Two of these discs, 5,000 a year, roll round inside a ring of 40 pins (4 mm thick, sorted in steps of 0.002 mm, on a 100 mm circle) in an oil-filled robot gearbox, and one crank turn, counted against the carrier that holds the cranks, must turn each back by one fortieth of a turn in the ring. Each is driven on three roller sets, 28 mm outside and 9.1 mm wide, 28.8 mm off its centre and 120° apart, with a throw of 0.9 mm that is opposite for the two discs, and both share a space 19 mm wide. The carrier's posts pass through between the cranks, from 16 to 39 mm off the carrier's axis, 19.5 mm clear of each crank axis and rounded by 5 mm; a disc takes 612 N m in a shock, may have only some 0.005 mm of radial play at the pins, and comes from a shop with no profile grinder.

Rolling contact on pins and rollers calls for a hard skin, so the disc is 16MnCr5, carburised. It starts as a laser blank and is milled in one clamping. Faces and bores are ground. The lobes grow in hardening and are lapped back afterwards, which avoids a profile grinder.

The edge has 39 lobes, one fewer than the pins, with 0.004 mm of radial room. Lapping alone does not hold that, so each gearbox gets the grade of pins that gives it. The lobes stand a quarter pitch off the bores. Turned over, the disc is therefore its own partner on the opposite throw, and one part serves both places. A dimple in one face shows which way it lies.

At 9.4 mm thick, two discs have 0.2 mm of end play. The windows follow the posts with a 1.3 mm gap, 0.4 mm more than the orbit. That leaves webs of 4.2 mm between bores and windows.

The part in CadQuery (millimetres):

```python
"""Cycloid disc."""

from math import cos, hypot, radians, sin
import cadquery as cq

MODULE = 0.8
PINION_TEETH = 18
GEAR_TEETH = 54
CRANK_RADIUS = MODULE * (PINION_TEETH + GEAR_TEETH) / 2
CRANKS = 3
PINS = 40
PIN_CIRCLE = 100
PIN_D = 4
LOBES, ECCENTRICITY = PINS - 1, 0.9
LOBE_RELIEF = 0.004
LOBE_PHASE = 360 / LOBES / 4  # a quarter pitch off the bores: turned over, the disc is its own partner
MARK_RADIUS, MARK_D = 43.5, 2.5  # a dimple in one face of the disc; the two dimples stand in line and face outward
CAM_W = 9.5
DISC_W, DISC_BORE_D, DISC_CENTRE_D, DISC_EDGE = CAM_W - 0.1, 28, 17, 0.3
POST_R0, POST_R1, POST_CLEAR_R, POST_FILLET = 16, 39, 19.5, 5
WINDOW_GAP = ECCENTRICITY + 0.4


def lobe_point(angle):
    """The disc's outline: the path of a pin's centre, a shortened epicycloid, less the pin's radius. A root lies at angle 0."""
    t, r = radians(angle), PIN_CIRCLE / 2 - LOBE_RELIEF
    normal = (r * cos(t) - ECCENTRICITY * PINS * cos(PINS * t), r * sin(t) - ECCENTRICITY * PINS * sin(PINS * t))
    inward = PIN_D / 2 / hypot(*normal)
    return cq.Vector(r * cos(t) - ECCENTRICITY * cos(PINS * t) - inward * normal[0],
                     r * sin(t) - ECCENTRICITY * sin(PINS * t) - inward * normal[1])


def disc_outline():
    step = 360 / LOBES
    shares = [0.012, 0.027, 0.048, 0.075, 0.11, 0.16, 0.22, 0.29, 0.36, 0.43, 0.5]  # closer where the curve turns fast
    tip_to_tip = cq.Edge.makeSpline([lobe_point(step * s) for s in (*(-s for s in shares[::-1]), 0, *shares)])
    return cq.Wire.assembleEdges(
        [tip_to_tip.rotate(cq.Vector(0, 0, 0), cq.Vector(0, 0, 1), LOBE_PHASE + step * k) for k in range(LOBES)]
    )


def posts(grow=0.0):
    """The three posts between the cranks, with a crank on +X; grown, they are the discs' windows."""
    return (
        cq.Sketch()
        .circle(POST_R1 + grow)
        .circle(POST_R0 - grow, mode="s")
        .parray(CRANK_RADIUS, 0, 360, CRANKS)
        .circle(POST_CLEAR_R - grow, mode="s")
        .reset()
        .vertices()
        .fillet(POST_FILLET + grow)
        .reset()
    )


def has_lead_in(edge):
    """The lobes' edges and the rims of the crank bores."""
    if edge.geomType() == "CIRCLE":
        return abs(2 * edge.radius() - DISC_BORE_D) < 0.01
    return edge.geomType() == "BSPLINE"


windows = cq.Workplane("XY").placeSketch(posts(WINDOW_GAP)).extrude(DISC_W / 2, both=True)
mark = cq.Solid.makeCone(MARK_D / 2, 0, MARK_D / 2, pnt=cq.Vector(-MARK_RADIUS, 0, -DISC_W / 2))

disc = (
    cq.Workplane("XY")
    .add(disc_outline())
    .toPending()
    .moveTo(0, 0)
    .circle(DISC_CENTRE_D / 2)
    .polarArray(CRANK_RADIUS, 0, 360, CRANKS)
    .circle(DISC_BORE_D / 2)
    .extrude(DISC_W / 2, both=True)
    .cut(windows)
)
disc = disc.faces("|Z").edges().filter(has_lead_in).chamfer(DISC_EDGE)  # lead-ins for pins and rollers
disc = disc.cut(cq.Workplane(obj=mark))

result = disc
```
